This cover closes the back of a prosthetic hand against knocks and splashes and comes off for repairs; 200 a year. With z from the wrist plate's underside, x toward the thumb and y toward the palm, it screws to a face at y -14 (M2 at x ±11.5, z 8.3), meets the palm cover at y -1.5, and finds notches in the knuckle bar's ends at x 34.1, z 77.3 and x -45.5, z 69.2. Under it lies a circuit board with its top at y -22.1 and parts up to 2.2 mm high. It carries an oval rubber button, 18 x 25 x 0.9 mm, at x -4.5, z 56, over a switch whose top is at y -24, and a wrist strap with a bead 0.6 mm deep from z 11 to 12.6; nothing may stand beyond y -30.

A thin, curved shell with pockets on its inside is a natural job for powder printing in PA12, and 200 a year would not repay a mould.

The wall is 1.5 mm, and about 1 mm where the ridges pass over the knuckle bar. Over the board's parts it is pocketed for up to 1 mm of air, but never below 0.9 mm, so the hand stays slim without a weak roof. The button lies in an oval recess with its floor at y -26, with a 10 mm opening through to the switch. At the oval's upper edge toward the thumb the cover's skin lies up to 0.6 mm deeper than that floor, so in the bare skin the button's edge would stand free and could peel. An oval pad 1.6 mm larger all round than the button is therefore raised to y -27.2, and the recess cut into it. That leaves a rim 1.5 mm thick, which stands 0.3 mm above the button's face and shields its edge.

Screws at the knuckle end would show. Instead two barbs of 0.6 mm snap behind the bar, and only the wrist end has screws, in deep counterbores. Along the little finger's side a 1 mm lip reaches 2 mm into the palm cover and keeps the long seam from gaping. A groove round the wrist takes the strap's bead. Ridges run down from the knuckles. The middle finger's ridge starts 3 mm lower than its high knuckle alone would put it: from there it would leave under 0.5 mm of wall at z 76.7, where the room for the bar begins, too thin to print soundly or to take a knock. Started lower, it leaves 1 mm.

The part in build123d (millimetres):

```python
"""Back cover."""

import functools
import math
from collections import namedtuple
from build123d import *

PLATE_T = 3
Finger = namedtuple("Finger", "name x y z splay fan length middle bend")
FINGERS = INDEX, MIDDLE, RING, LITTLE = (
    Finger("index", 24.5, -11.5, 93, 0, 6, 39, 28, 35.9),
    Finger("middle", 1.5, -16.5, 96, 0, -1, 43, 28, 0),
    Finger("ring", -20, -16, 93.6, 4, -4, 39, 28, 0),
    Finger("little", -40, -10, 86, 10.5, -5, 34, 21.5, 0),
)
SCREW_Y = 13
BAR_TOP = -6
BAR_UNDER = -16
GAP = 0.2
Bush = namedtuple("Bush", "d length flange_d flange_t")
BUSH = Bush(4, 2.2, 5.4, 0.6)
MODULE = 0.5
TEETH = 21
GEAR_W = 3
MOTOR_Y = -MODULE * TEETH
HOUSING_R = 7
HOUSING_L = 37
HOUSING_FRONT = 4.8
HOUSING_BACK = -8
HOUSING_CORNER = 4
GEAR_TOP = -39
END_FLOAT = 0.3
COVER_FLOOR = GEAR_TOP - GEAR_W - END_FLOAT - BUSH.flange_t
COVER_END = COVER_FLOOR - BUSH.length
COLLAR_LAP = (3.5, 7)
SKIN = {
    2: [(0, -23.4), (11.7, -20.3), (20.3, -11.7), (23.4, 0), (20.3, 11.7), (11.7, 20.3), (0, 23.4), (-11.7, 20.3), (-20.3, 11.7), (-23.4, 0), (-20.3, -11.7), (-11.7, -20.3)],
    9: [(0, -24.3), (14, -21.5), (24.5, -13), (29, 0), (26.5, 14), (15, 22.5), (0, 23.5), (-13, 20.5), (-23.5, 12.5), (-28, 0), (-24.5, -13), (-13.5, -21.5)],
    18: [(-1, -25.6), (17, -22.8), (29, -14), (33.5, 0), (29.5, 15), (16, 22.8), (0, 23), (-15, 20), (-28.8, 12.5), (-35, -1), (-30, -15.8), (-16, -24)],
    34: [(-3, -26.8), (19, -23.3), (31.5, -15), (35.5, -1), (30.5, 15), (16, 22), (-1, 22.5), (-18, 18.5), (-34, 12), (-41.6, -2), (-35.2, -17.3), (-19.5, -25.2)],
    55: [(-5, -27), (19.5, -23), (32.5, -15), (36, -2), (31, 12.5), (15, 16), (-3, 15.5), (-21, 14), (-37.8, 11), (-45, -3), (-39, -18), (-21.5, -25.3)],
    69: [(-5, -25.6), (19.5, -21.8), (32.5, -15), (36, -3), (31.5, 7.5), (15, 10), (-4, 10), (-23, 11), (-40, 9.5), (-47.3, -3.5), (-41.5, -17.7), (-22.5, -24.4)],
    76: [(-5, -25), (19.5, -21.3), (32.5, -15), (36, -3), (31.5, 7), (15, 9.5), (-4, 9.5), (-23, 10.8), (-40, 9.5), (-47.3, -3.5), (-41.5, -17.3), (-22.5, -24)],
    88: [(-5, -25), (19.5, -21.3), (32.5, -15), (36, -3), (31.5, 7), (15, 9.5), (-4, 9.5), (-23, 10.8), (-40, 9.5), (-47.3, -3.5), (-41.5, -17.3), (-22.5, -24)],
}
WALL = 1.5
SEAM_Y = -1.5
COVER_TOP, COVER_SLOPE = 81, 0.09
RIB_R, RIB_Y, RIDGE_L = 6, -1.8, 10
STRAP_BEAD = (11, 12.6)
BEAD_DEPTH = 0.6
FLAP_X = 20
LIP_T, LIP_Y, LIP_Z = 1, (-4, 0.5), (8, 64)  # on the little finger's side the back cover reaches into the palm cover
CATCHES, CATCH_Y, CATCH_H, BARB = [(34.1, 77.3), (-45.5, 69.2)], -5, 3, 0.6  # its top corners snap behind the knuckle bar's ends, at this x and z
BUTTON_AT = (-4.5, 56)
BUTTON_SIZE = (18, 25)
BUTTON_FLOOR = -26
BUTTON_RIM = -27.2  # the top of the button's pad, just beyond the skin's highest point
BUTTON_RING_D = 11.5
RIB_BLEND = 4.2
FOOT_BACK = -14
CHASSIS_TOP = INDEX.z + BAR_UNDER
BOARD_Y = -21.3
BOARD_T = 0.8
BOARD_ROOM, ROOF_T = 1, 0.9  # the back cover is pocketed so far over the board's parts, wherever that leaves it this much wall
BOARD_SCREWS = [(8.7, 28), (-7.8, 66)]
BOARD_OUTLINE = [(-17.5, 22, 1.5), (2, 22, 1.5), (2, 17, 1.5), (12, 17, 2), (12, 63.5, 3), (-2, 63.5, 2), (-2, 71, 2), (-11, 71, 2), (-11, 63.5, 1), (-21, 63.5, 3), (-21, 31, 8)]
PLUGS = {"index": (6.6, 46.6, 0), "middle": (2.4, 58, 90), "ring": (-12.8, 58.4, 90), "little": (-15.4, 46.6, 180), "thumb": (-15.4, 37, 180), "hall": (6.6, 38.6, 0), "vibrator": (5.4, 21.6, 270)}  # x, z, and the way the lead leaves
RADIO_AT, RADIO_SIZE, SOUNDER_AT, SOUNDER_SIZE = (-3.6, 41.2), (10, 16, 2.2), (-3.8, 27.3), (9, 9, 1.9)
FILTER_AT, FILTER_SIZE = (9.3, 22), (1.4, 5.6, 0.9)  # the regulator's two capacitors lie along the board's edge, over 2 mm from it
BRIDGE_AT, BRIDGE_SIZE = (-14.3, 27), (9.6, 8.4, 0.9)  # the thumb's bridge, with its shunt and capacitors
PLUG_SIZE = (5, 8, 1.6)
BACK_SCREWS = [(-11.5, 8.3), (11.5, 8.3)]
BOSS_D = 6.2
BOSS_FLOOR = 1.5
PITCH = {1.6: 0.35, 2: 0.4, 2.5: 0.45, 3: 0.5, 4: 0.7, 10: 1.5}
CLEAR = {1.6: 1.8, 2: 2.2, 2.5: 2.7, 3: 3.2}
COUNTERBORE = {1.6: 3.3, 2: 4.1, 2.5: 4.8, 3: 6}
X, Y, Z = (1, 0, 0), (0, 1, 0), (0, 0, 1)


def polar(r, angle, about=(0, 0)):
    return about[0] + r * math.cos(math.radians(angle)), about[1] + r * math.sin(math.radians(angle))


def outline(corners):
    """A face from corners (u, v), or (u, v, radius) where they are rounded."""
    face = Face(Wire.make_polygon([c[:2] for c in corners]))
    for c in corners:
        if len(c) > 2:
            face = face.fillet_2d(c[2], [min(face.vertices(), key=lambda v: math.dist(tuple(v)[:2], c[:2]))])
    return face


def belt(wheels):
    """A face inside a belt laid anticlockwise round circles (u, v, radius); radius 0 is a corner, a negative one a hollow."""
    runs = []
    for (u, v, r), (p, q, s) in zip(wheels, wheels[1:] + wheels[:1]):
        normal = math.degrees(math.atan2(q - v, p - u) - math.acos((r - s) / math.hypot(p - u, q - v)))
        runs.append((polar(r, normal, (u, v)), polar(s, normal, (p, q)), normal))
    edges = []
    for (u, v, r), before, after in zip(wheels, runs[-1:] + runs[:-1], runs):
        if r:
            turn = (after[2] - before[2]) % 360 - 360 * (r < 0)
            edges.append(Edge.make_three_point_arc(before[1], polar(r, before[2] + turn / 2, (u, v)), after[0]))
        edges.append(Edge.make_line(after[0], after[1]))
    return Face(Wire(edges))


def across(face, x0, x1=None, mode=Mode.ADD):
    """Extrudes a (y, z) outline from x0 to x1, or x0 wide about the middle."""
    x0, x1 = (-x0 / 2, x0 / 2) if x1 is None else sorted((x0, x1))
    extrude(Plane.YZ.offset(x0) * face, x1 - x0, dir=X, mode=mode)


def through(face, y0, y1, mode=Mode.ADD):
    """Extrudes an (x, z) outline from y0 to y1."""
    extrude(Plane.XZ.offset(-y0) * face, y1 - y0, dir=Y, mode=mode)


def upright(face, z0, z1, mode=Mode.ADD, at=Location()):
    """Extrudes an (x, y) outline from z0 to z1."""
    extrude(at * Pos(0, 0, z0) * face, z1 - z0, dir=way(at, Z), mode=mode)


def oblong(u0, u1, v0, v1, radius=None):
    return outline([(u, v, radius) if radius else (u, v) for u, v in ((u0, v0), (u1, v0), (u1, v1), (u0, v1))])


def disc(u, v, d):
    return Face(Wire.make_circle(d / 2, Plane((u, v, 0))))


def turned(profile, mode=Mode.ADD, at=Location()):
    """Revolves an (r, z) profile."""
    revolve(at * (Plane.XZ * outline(profile)), Axis(spot(at, 0, 0, 0), way(at, Z)), mode=mode)


def spot(place, *point):
    return tuple((place * Pos(*point)).position)


def way(place, direction):
    return tuple((place * Pos(*direction)).position - place.position)


def between(rows, count, spacing=None):
    """Rows at even steps on smooth curves that pass through the given ones and never overshoot them."""
    steps = [spacing(a, b) if spacing else b[0] - a[0] for a, b in zip(rows, rows[1:])]
    rates = [[(v - u) / h for u, v in zip(a, b)] for a, b, h in zip(rows, rows[1:], steps)]
    slopes = [rates[0], *([2 * p * q / (p + q) if p * q > 0 else 0 for p, q in zip(a, b)] for a, b in zip(rates, rates[1:])), rates[-1]]
    out = []
    for i in range(count):
        s, k = i * sum(steps) / (count - 1), 0
        while k < len(steps) - 1 and s > steps[k]:
            s, k = s - steps[k], k + 1
        t, h = s / steps[k], steps[k]
        out.append([(1 + 2 * t) * (1 - t) ** 2 * a + t * (1 - t) ** 2 * h * p + t * t * (3 - 2 * t) * b + t * t * (t - 1) * h * q
                    for a, b, p, q in zip(rows[k], rows[k + 1], slopes[k], slopes[k + 1])])
    return out


def loop(points):
    return Wire([Edge.make_spline([Vector(p) for p in points], periodic=True, parameters=list(range(len(points) + 1)))])


Hole = namedtuple("Hole", "kind at along d depth sink", defaults=[0])


def tap_drill(hole):
    """Diameter and depth of the hole that is drilled for a thread."""
    return round(hole.d - PITCH[hole.d], 2), hole.depth + 2 * PITCH[hole.d]


def cut_holes(holes):
    for hole in holes:
        r, depth = hole.d / 2, hole.depth
        profile = [(0, 0), (hole.sink / 2, 0), (r, hole.sink / 2 - r)] if hole.sink else [(0, 0), (r, 0)]
        profile.append((r, depth))
        if hole.kind == "tap":
            core, deep = tap_drill(hole)
            profile += [(core / 2, depth), (core / 2, deep)]
            r, depth = core / 2, deep
        profile.append((0, depth + (r * math.tan(math.radians(20)) if hole.kind in ("tap", "drill") else 0)))
        turned(profile, Mode.SUBTRACT, Plane(hole.at, z_dir=hole.along).location)


def step_place(finger):
    return Pos(finger.x, finger.y, finger.z) * Rot(0, -finger.splay, 0)


def knuckle_place(finger):
    return step_place(finger) * Rot(0, 0, finger.fan)


@functools.cache
def skin_rows(offset):
    """The skin's points, moved out square to the surface."""
    rows = between([(z, *(c for p in ring for c in p)) for z, ring in SKIN.items()], 19)
    rings = [[Vector(row[1 + 2 * k], row[2 + 2 * k], row[0]) for k in range(12)] for row in rows]
    moved = []
    for i, ring in enumerate(rings):
        below, above = rings[max(i - 1, 0)], rings[min(i + 1, len(rings) - 1)]
        normals = [(ring[(k + 1) % 12] - ring[k - 1]).cross(Vector(Z)).normalized() for k in range(12)]
        moved.append([p + n * offset * math.hypot(1, (b - a).dot(n) / (b.Z - a.Z)) for p, n, a, b in zip(ring, normals, below, above)])
    return moved


@functools.cache
def skin(offset):
    return Solid.make_loft([loop(ring[6:] + ring[:6]) for ring in skin_rows(offset)])


def rib_centre(finger):
    return spot(knuckle_place(finger), 0, RIB_Y, BAR_TOP - 1)[:2]


@functools.cache
def bar_plan(more=0):
    """The bar seen from the fingers: the covers' inside, with a round rib behind each knuckle."""
    with BuildSketch() as plan:
        add(Face(loop([(p.X, p.Y, 0) for p in skin_rows(more - WALL - 0.3)[-1]])))
        with Locations(*(rib_centre(f) for f in FINGERS)):
            Circle(RIB_R + more)
        fillet([v for v in plan.vertices() if v.Y < min(f.y for f in FINGERS) + 6 and any(abs(math.dist(tuple(v)[:2], rib_centre(f)) - RIB_R - more) < 0.01 for f in FINGERS)], RIB_BLEND - more)
    return plan.face()


def gear_case_plan(more=0):
    return belt([(0, MOTOR_Y, HOUSING_R + more), (0, 0, HOUSING_R + more)])


def housing_plan(more=0):
    r = HOUSING_R + more
    return belt([(-r, HOUSING_BACK - more, 0), (r, HOUSING_BACK - more, 0), *((side * (HOUSING_R - HOUSING_CORNER), HOUSING_FRONT - HOUSING_CORNER, HOUSING_CORNER + more) for side in (1, -1))])


def cover_zone():
    """Seen from the back: from the wrist plate to the sloping top edge."""
    return outline([(-55, PLATE_T), (45, PLATE_T), (45, COVER_TOP + 45 * COVER_SLOPE), (-55, COVER_TOP - 55 * COVER_SLOPE)])


def cover_screw_holes(at, face, side):
    """A deep counterbore from outside; side is -1 at the back and 1 at the palm."""
    seat = face + side * BOSS_FLOOR
    return [Hole("flat", (at[0], side * 30, at[1]), (0, -side, 0), COUNTERBORE[2], 30 - side * seat), Hole("through", (at[0], seat, at[1]), (0, -side, 0), CLEAR[2], BOSS_FLOOR)]


def button_outline(more=0):
    with BuildSketch() as oval_button:
        Ellipse(BUTTON_SIZE[0] / 2 + more, BUTTON_SIZE[1] / 2 + more)
    return oval_button.face()


@functools.cache
def strap_groove():
    """For the strap's bead. The second piece, at y 2.5 to 7, serves the palm cover and does not touch this one."""
    with BuildPart() as groove:
        upright(oblong(-45, 45, -35, 35), *STRAP_BEAD)
        across(oblong(COLLAR_LAP[0] - 1, COLLAR_LAP[1], STRAP_BEAD[0] + 1, 84), FLAP_X, 45)
        add(skin(-BEAD_DEPTH), mode=Mode.SUBTRACT)
    return groove.part


def seam_strip(outside, inside, side, ys, zs):
    """A strip along the covers' seam between two offsets of the skin; side is 1 by the thumb."""
    with BuildPart() as strip:
        across(oblong(*ys, *zs), 0, side * 55)
        add(skin(outside), mode=Mode.INTERSECT)
        add(skin(inside), mode=Mode.SUBTRACT)
    return strip.part


def little_relief():
    """The little finger folds over this corner of both covers, and its drive comes close to their walls."""
    drive = knuckle_place(LITTLE) * Pos(0, SCREW_Y, BAR_UNDER)
    upright(oblong(-20, 0, 5.8, 20), -10.4, 10, Mode.SUBTRACT, step_place(LITTLE))
    upright(housing_plan(GAP), -HOUSING_L / 2, GAP, Mode.SUBTRACT, drive)
    upright(gear_case_plan(GAP), COVER_END - GAP, GEAR_TOP, Mode.SUBTRACT, drive)


with BuildPart() as cover:
    add(skin(0))
    for finger in FINGERS:  # a ridge runs down from each knuckle, and is at its full radius where the bar's room begins
        low = min(finger.z + BAR_UNDER, CHASSIS_TOP) - 1.5
        turned([(0, low - RIDGE_L), (RIB_R - 2, low - RIDGE_L), (RIB_R + 1.3, low, 8), (RIB_R + 1.3, 87), (0, 87)], at=Pos(*rib_centre(finger), 0) * Rot(0, 0, 90))
    through(Pos(*BUTTON_AT) * button_outline(WALL + 0.1), BUTTON_RIM, BOARD_Y)  # a pad for the button, where the skin falls away
    through(cover_zone(), -40, SEAM_Y, Mode.INTERSECT)
    with BuildPart(mode=Mode.SUBTRACT):
        add(skin(-WALL))
        for at in BACK_SCREWS:
            through(disc(*at, BOSS_D), -40, FOOT_BACK, Mode.SUBTRACT)
        through(Pos(*BUTTON_AT) * button_outline(1.2), -40, BUTTON_FLOOR + 1.1, Mode.SUBTRACT)
    upright(bar_plan(0.25), CHASSIS_TOP - 0.3, 90, Mode.SUBTRACT)
    upright(disc(*rib_centre(LITTLE), 2 * RIB_R + 0.7), LITTLE.z + BAR_UNDER - 1.5, 90, Mode.SUBTRACT)
    little_relief()
    through(Pos(*BUTTON_AT) * button_outline(0.1), -40, BUTTON_FLOOR, Mode.SUBTRACT)
    through(disc(*BUTTON_AT, BUTTON_RING_D - 1.5), -40, BOARD_Y, Mode.SUBTRACT)
    plugs = [(Pos(x, z) * Rot(0, 0, angle), PLUG_SIZE) for x, z, angle in PLUGS.values()]
    others = [(Pos(*at), size) for at, size in ((RADIO_AT, RADIO_SIZE), (SOUNDER_AT, SOUNDER_SIZE), (FILTER_AT, FILTER_SIZE), (BRIDGE_AT, BRIDGE_SIZE), (BOARD_SCREWS[0], (3, 3, 1.6)))]
    with BuildPart(mode=Mode.SUBTRACT):  # room over the board's parts
        for place, (width, length, height) in plugs + others:
            u, v = (width + BOARD_ROOM) / 2, (length + BOARD_ROOM) / 2
            through(place * oblong(-u, u, -v, v), BOARD_Y - BOARD_T - height - BOARD_ROOM, BOARD_Y)
        add(skin(-ROOF_T), mode=Mode.INTERSECT)
        through(Pos(*BUTTON_AT) * button_outline(1.2), -40, BUTTON_FLOOR + ROOF_T, Mode.SUBTRACT)
    through(Face(outline(BOARD_OUTLINE).outer_wire().offset_2d(GAP)), BOARD_Y - BOARD_T - GAP, BOARD_Y, Mode.SUBTRACT)
    add(strap_groove(), mode=Mode.SUBTRACT)
    for y0, y1, outside in ((LIP_Y[0], SEAM_Y, 0.5 - WALL), (SEAM_Y, LIP_Y[1], -WALL - GAP)):
        add(seam_strip(outside, -WALL - GAP - LIP_T, -1, (y0, y1), LIP_Z))
    for x, z in CATCHES:
        out = math.copysign(1, x)
        upright(outline([(x + out * u, y) for u, y in ((1, CATCH_Y + 0.1), (-BARB, CATCH_Y + 0.1), (-BARB, CATCH_Y + 0.7), (0.3, SEAM_Y), (1, SEAM_Y))]), z, z + CATCH_H)
    cut_holes([hole for at in BACK_SCREWS for hole in cover_screw_holes(at, FOOT_BACK, -1)])

result = cover.part
```
